Between the two pulleys of a swinging track, a stair's edge can push the belt inward with 450 N, and this rail backs the belt there; 16 are needed a year, for use in grit. Take x along the belt's straight run and y toward it, from the large pulley's axis: the nylon-faced inner teeth slide past at y 117.4, the large pulley has a radius of 123.4, and the small one, of 65.4, sits at (390.7, 57.9) and can move 2 mm toward the rail. Side plates 36 mm apart offer M4 screws from both sides at y 112.2, x 90, 129, 168, 208, 247 and 267, and one more at (309.8, 85.4); the screws reach up to 10 mm in.

Nylon runs on acetal without grease, which would hold grit, so the rail is milled from acetal plate as wide as the 36 mm gap. Its bar is 10 mm deep, and its face stands 0.2 mm off the teeth, so it touches only when something presses the belt in.

To back as much belt as possible, the bar runs from x 52 to 350, with its underside cut away round both pulleys. The cuts leave 2 mm to each pulley, also when the small one has moved in. Ramps of 2 mm radius lead the teeth on.

The last screw on the bar's line is at 267, which would leave 83 mm hanging free. A strut 10 mm wide therefore runs from the odd screw at (309.8, 85.4) up to the bar at x 332.

At the other end the nose hangs 38 mm past its screw: 450 × 38 / (36 × 10² / 6) = 29 MPa, a little more at the threaded holes, and under half of acetal's yield. Threads are 11 mm deep from each side.

The part in CadQuery (millimetres):

```python
"""Flipper rail. About the flipper's pivot, with x along the belt's run."""

import math
import cadquery as cq

BELT_PITCH = 14
CORD_DEPTH, TOOTH_R, TOOTH_RISE = 1.4, 4.4, 1.6
ROOT_TEETH, TIP_TEETH = 56, 30  # of the large pulley, and of the small one
ROOT_R, TIP_R = (teeth * BELT_PITCH / math.tau for teeth in (ROOT_TEETH, TIP_TEETH))
TREAD = CORD_DEPTH + TOOTH_RISE + TOOTH_R
ARM = 395
TAPER = math.degrees(math.asin((ROOT_R - TIP_R) / ARM))
BAY = 36
RAIL_W, RAIL_RAMP, RAIL_PLAY, RAIL_GAP = 10, 2, 0.2, 2  # the gap lies between the rail and a pulley
RAIL_Y = ROOT_R - TREAD - RAIL_PLAY - RAIL_W / 2
RAIL_NOSE = 52  # from a pulley's axis
RUN = ARM * math.cos(math.radians(TAPER))
RAIL_SPAN, RAIL_SCREWS, STRUT_FOOT, STRUT_HEAD = (RAIL_NOSE, 350), (90, 129, 168, 208, 247, 267), (319, 39), 332
TIP_TRAVEL = 2
SPACER_THREAD = 11
THREAD = {2: 0.4, 2.5: 0.45, 3: 0.5, 4: 0.7, 5: 0.8, 6: 1, 8: 1.25}


def polar(radius, angle):
    return radius * math.cos(math.radians(angle)), radius * math.sin(math.radians(angle))


def blind_thread(size, depth):
    core, bottom = (size - THREAD[size]) / 2, depth + 2 * THREAD[size]
    return (
        cq.Workplane("XZ")
        .polyline([(0, 0), (size / 2, 0), (size / 2, -depth), (core, -depth), (core, -bottom), (0, -bottom - 0.6 * core)])
        .close()
        .revolve(360, (0, 0), (0, 1))
    )


def turned_by(point, angle):
    return polar(math.hypot(*point), math.degrees(math.atan2(point[1], point[0])) + angle)


def slot(start, end, width):
    dx, dy = end[0] - start[0], end[1] - start[1]
    return (
        cq.Workplane("XY")
        .center((start[0] + end[0]) / 2, (start[1] + end[1]) / 2)
        .slot2D(math.hypot(dx, dy) + width, width, math.degrees(math.atan2(dy, dx)))
        .extrude(BAY)
    )


def rail(span, *wheels):
    """The belt slides on the +y face, which has a ramp at each end; a nose runs out along each wheel (x, y, radius)."""
    bar = (
        cq.Workplane("XY")
        .center(sum(span) / 2, RAIL_Y)
        .rect(span[1] - span[0], RAIL_W)
        .extrude(BAY)
        .edges("|Z and >Y")
        .fillet(RAIL_RAMP)
    )
    for x, y, radius in wheels:
        bar = bar.cut(cq.Workplane("XY").center(x, y).circle(radius + RAIL_GAP).extrude(BAY))
    return bar


PULLEY_R = ROOT_R - CORD_DEPTH
RAIL_FIXINGS = [(along, RAIL_Y) for along in RAIL_SCREWS] + [turned_by(STRUT_FOOT, TAPER)]

result = (
    rail(RAIL_SPAN, (0, 0, PULLEY_R), (RUN, ROOT_R - TIP_R, TIP_R - CORD_DEPTH + TIP_TRAVEL))
    .union(slot(RAIL_FIXINGS[-1], (STRUT_HEAD, RAIL_Y - 1), RAIL_W))
    .edges("|Z")
    .filter(
        lambda e: abs(e.Center().y - RAIL_Y + RAIL_W / 2) < 1e-4
        and STRUT_HEAD - 2 * RAIL_W < e.Center().x < STRUT_HEAD + RAIL_W / 2
    )
    .fillet(4.2)
)

thread = blind_thread(4, SPACER_THREAD)
for x, y in RAIL_FIXINGS:
    result = result.cut(thread.translate((x, y, BAY))).cut(thread.mirror("XY").translate((x, y, 0)))
```
